Users of an inversion table pull on two rails to bring themselves upright. Each rail is welded to a pad on the front face of a leg that rises toward the front at 58° to the floor.

Measured from the centre of the pad's outer face:
- The leg's capped top is 84 mm up the leg, its front face is 6 mm behind, and its back face is 41 mm behind.
- The hands need a hold in front of the leg and behind it, with at least 55 mm of free space to the leg.
- The rail stays in the leg's mid-plane, because the bed swings past on the inside.
- Load: 400 N straight down on the rear end, with at least 1.5 against yield.
- Sweaty hands, indoors; the hold must be soft.
- 20,000 a year.

One tube looped over the leg's top gives both holds from a single weld. It runs 42 mm out from the pad, turns 90° up the leg, swings 170° over the top, comes down behind and ends with a 28° bend.

The end lies 367 mm horizontally from the foremost point of the loop, so 400 N makes 147 Nm there. A 25 × 2 mm tube has 770 mm³, which gives 191 MPa. S235 would leave only 1.2 against yield; S355 leaves 1.86.

All three bends lie in one plane, and a CNC bender makes them in one pass. The first has a radius of 50 mm, twice the tube's diameter; the others have 108 mm. Straights of 58 and 217 mm separate them.

Under a 32 mm foam grip the hand has 82 mm to the leg in front and more than 70 mm behind. The tube is powder coated before the grip goes on.

CAD program (CadQuery, mm):

```python
"""Handrail, from the centre of the pad's outer face: x points out from the pad, y down the leg."""

import math

import cadquery as cq

WALL = 2
RAIL_D = 25
RAIL_WALL = 2
RAIL_RUNS = [(42, 90, 50), (58, 170, 108), (217, 28, 108), (38, 0, 0)]  # straight, then bend angle and radius


def ring_section(d, wall=WALL):
    return cq.Workplane("YZ").circle(d / 2).circle(d / 2 - wall)


def rail_path():
    path = cq.Workplane("XY")
    heading = 0
    for straight, angle, radius in RAIL_RUNS:
        path = path.polarLine(straight, heading)
        if angle:
            chord = 2 * radius * math.sin(math.radians(angle / 2))
            direction = math.radians(heading - angle / 2)
            path = path.tangentArcPoint(
                (chord * math.cos(direction), chord * math.sin(direction)), relative=True
            )
            heading -= angle
    return path.wire()


section = ring_section(RAIL_D, RAIL_WALL)
path = rail_path()

result = section.sweep(path)
```
